Rear half of the gear housing of a small linear actuator, which also hangs the actuator on its rear pin. Positions are (x, y) from the screw axis, y toward the motor and x to the left as seen from behind; depths are from the joint face.

- It closes a front half of 49 x 85.5 mm, from y -25 to 60.5, with corner radii of 4 and 14.
- M4 screws come from behind at (±20.5, -21) and (±19.2, 51.5). Two 3 mm dowels, fixed in the front half, stand at (-21, 15) and (0, 57).
- Two gear shafts end here in bushes, 8 mm outside and 4 long, at (-10.6, 32.5) and (5.8, 23.3). The bushes' inner faces are 11 mm deep. Gears and a shaft nut reach 10.5 mm deep.
- The 8 mm rear pin crosses the screw axis 27 mm behind the joint, parallel to x. There are 47 mm for the ears between its spacers, which are 15 mm across, and 55 mm for the rest of the housing between the bracket's cheeks.
- The pin carries 2,500 N, pushing or pulling.
- Grease inside; 2,000 a year.

Thin walls, bosses and two ears in one piece, 2,000 times a year, point to die casting in A380. The side walls are 2.3 mm at the joint, with 1.2 degrees of draft outside and 2.5 inside. The cavity is 15 mm deep, which clears the gears and lets the bushes sit against its end.

The ears stand 46.4 mm apart over their outer faces. Each carries 1,250 N through about 48 mm² beside the pin hole, or 26 MPa. When the pin pulls, it does so nearer to the lower two M4 screws: they take 2,500 x 51.5 / 72.5 / 2, or 888 N each, and the upper two 362 N each. On the thread's 8.8 mm², 888 N makes 101 MPa, which a steel screw bears with ease.

Only what needs accuracy is machined. The joint face, bush seats and dowel holes are cut in one set-up, so the shafts line up with the front half. The dowel holes are 3.02 mm, so this half slides on and off for repair. The pin hole is reamed to 8.1 mm through both ears at once. The screw holes are cored, then opened to 4.4 mm. Paint covers the rest.

The part in CadQuery (millimetres):

```python
"""Gear cover."""

import math
import cadquery as cq

M4_HOLE = 4.4
MOTOR_Y = 40
PINION_TEETH = (12, 10, 11)
MODULES = (0.5, 0.8, 0.8)
WHEEL_TEETH = (40, 37, 49)
SECOND_TURN = 76  # of the second shaft about the lead screw
BUSH_D, BUSH_H, BUSH_BOSS, BUSH_FACE = 8, 4, 11.5, 13.5
CASE_WIDTH, CASE_BOTTOM, CASE_TOP, CASE_R_BOTTOM, CASE_R_TOP, CASE_WALL = 49, -25, 60.5, 4, 14, 2.3
CASE_BACK = 9
CASE_SPLIT = 27
CASE_ROOM = 15
DRAFT_OUT = 1.2
DRAFT_IN = 2.5
DRAFT_CORE = 3.5
STOCK = 0.4
CASE_SCREWS, CASE_BOSS = [(-20.5, -21), (20.5, -21), (-19.2, 51.5), (19.2, 51.5)], 7.4
CASE_DOWELS, DOWEL_BOSS, DOWEL_D, DOWEL_DEEP, DOWEL_FIT = [(-21, 15), (0, 57)], 6.4, 3, 6.5, 0.02
CASE_BLEND = 2
EAR_FACE = 23.2
EAR_T = 6.5
EAR_R = 8
EAR_ROOT = 22
EAR_HOLE = 8.1


def polar(radius, angle, centre=(0, 0)):
    return centre[0] + radius * math.cos(math.radians(angle)), centre[1] + radius * math.sin(math.radians(angle))


def bearing_of(a, b):
    return math.degrees(math.atan2(b[1] - a[1], b[0] - a[0]))


def corner_angle(a, b, opposite):
    """The angle between the sides a and b of a triangle."""
    return math.degrees(math.acos((a * a + b * b - opposite * opposite) / (2 * a * b)))


CENTRES = [module * (pinion + wheel) / 2 for module, pinion, wheel in zip(MODULES, PINION_TEETH, WHEEL_TEETH)]
MOTOR_AT = (0, MOTOR_Y)
SECOND_AT = polar(CENTRES[2], SECOND_TURN)
FIRST_AT = polar(CENTRES[0], bearing_of(MOTOR_AT, SECOND_AT) - corner_angle(CENTRES[0], math.dist(MOTOR_AT, SECOND_AT), CENTRES[1]), MOTOR_AT)


def drafted(outline, height, angle, low=0, edge=0):
    """A block over the outline, from z = low up, that narrows by the angle; edge rounds its top."""
    block = cq.Workplane("XY", origin=(0, 0, low)).placeSketch(outline).extrude(height, taper=angle)
    if edge:
        block = block.faces(">Z").edges().fillet(edge)
    return block


def turned(profile):
    """A round piece about z from its (radius, z) outline."""
    return cq.Workplane("XZ").polyline(profile).close().revolve(360, (0, 0, 0), (0, 1, 0))


def drill_hole(d, deep):
    """The room that a 140 degree drill leaves below z = 0, deep to its shoulder."""
    return turned([(0, 0), (d / 2, 0), (d / 2, -deep), (0, -deep - d / 2 * math.tan(math.radians(20)))])


def case_outline(inset):
    return (
        cq.Sketch()
        .push([(0, (CASE_TOP + CASE_BOTTOM) / 2)])
        .rect(CASE_WIDTH - 2 * inset, CASE_TOP - CASE_BOTTOM - 2 * inset)
        .reset()
        .vertices(">Y")
        .fillet(CASE_R_TOP - inset)
        .reset()
        .vertices("<Y")
        .fillet(max(CASE_R_BOTTOM - inset, 1))
        .reset()
    )


def handed(points, hand):
    """The gear cover lies turned over, so that its x is the case's -x."""
    return [(hand * x, y) for x, y in points]


def case_room(hand):
    outline = case_outline(CASE_WALL + CASE_BLEND)
    for spots, d in ((CASE_SCREWS, CASE_BOSS), (CASE_DOWELS, DOWEL_BOSS)):
        for at in handed(spots, hand):
            spot = cq.Location(cq.Vector(*at, 0), cq.Vector(0, 0, 1), bearing_of((0, MOTOR_Y / 2), at))
            outline = outline.push([spot]).circle(d / 2 + CASE_BLEND, mode="s").reset()
    blended = outline.faces().val().outerWire().offset2D(CASE_BLEND)[0]
    room = drafted(cq.Sketch().face(blended), CASE_ROOM + STOCK, DRAFT_IN, -STOCK, 0.9)
    for x, y in handed([FIRST_AT, SECOND_AT], hand):
        room = (
            room.cut(frustum(BUSH_BOSS + 0.5, -BUSH_H - STOCK, DRAFT_CORE).translate((x, y, CASE_ROOM)))
            .cut(frustum(BUSH_BOSS + 2, -1, 45).translate((x, y, CASE_ROOM)))
            .union(frustum(BUSH_D - 1.2, -BUSH_H - STOCK, -DRAFT_CORE).translate((x, y, CASE_ROOM - STOCK)))
        )
    return room


def frustum(d, height, draft):
    """A round boss or core pin, d across at z = 0, that narrows by the draft toward z = height."""
    return turned([(0, 0), (d / 2, 0), (d / 2 - abs(height) * math.tan(math.radians(draft)), height), (0, height)])


def case_block(height):
    return drafted(case_outline(0), height + STOCK, DRAFT_OUT, -STOCK, 0.8)


def case_joint_cuts(hand):
    """What is machined alike in both halves: the joint face, the seats of the bushes and the dowel holes."""
    bushes = handed([FIRST_AT, SECOND_AT], hand)
    cuts = (
        cq.Workplane("XY", origin=(0, 0, -1))
        .box(2 * CASE_WIDTH, 3 * CASE_TOP, 1, centered=(True, True, False))
        .union(cq.Workplane("XY").pushPoints(bushes).circle(BUSH_FACE / 2).extrude(CASE_ROOM - BUSH_H))
        .union(cq.Workplane("XY").pushPoints(bushes).circle(BUSH_D / 2).extrude(CASE_ROOM))
    )
    dowel_hole = drill_hole(DOWEL_D - hand * DOWEL_FIT, DOWEL_DEEP).rotate((0, 0, 0), (1, 0, 0), 180)
    for x, y in handed(CASE_DOWELS, hand):
        cuts = cuts.union(dowel_hole.translate((x, y, 0)))
    return cuts


def gear_cover_casting():
    back = CASE_SPLIT - CASE_BACK
    crown = [polar(EAR_R, angle, (0, CASE_SPLIT)) for angle in (18, 90, 162)]
    ears = (
        cq.Workplane("YZ")
        .moveTo(*crown[0])
        .threePointArc(crown[1], crown[2])
        .lineTo(-EAR_ROOT / 2, back)
        .lineTo(EAR_ROOT / 2, back)
        .close()
        .extrude(EAR_FACE, both=True)
        .intersect(
            cq.Workplane("XY", origin=(0, 0, back))
            .pushPoints([(EAR_T / 2 - EAR_FACE, 0), (EAR_FACE - EAR_T / 2, 0)])
            .rect(EAR_T, 2 * EAR_ROOT)
            .extrude(CASE_BACK + EAR_R + 1, taper=DRAFT_OUT)
        )
    )
    cover = case_block(back).union(ears).cut(case_room(-1))
    for z, height in ((-STOCK, back / 2 + STOCK), (back, -back / 2)):
        for x, y in CASE_SCREWS:
            cover = cover.cut(frustum(4, height, DRAFT_CORE).translate((x, y, z)))
    return cover


cover = (
    gear_cover_casting()
    .cut(case_joint_cuts(-1))
    .cut(cq.Workplane("XY").pushPoints(CASE_SCREWS).circle(M4_HOLE / 2).extrude(CASE_SPLIT, both=True))
    .cut(cq.Workplane("YZ").center(0, CASE_SPLIT).circle(EAR_HOLE / 2).extrude(CASE_WIDTH / 2, both=True))
)

result = cover
```
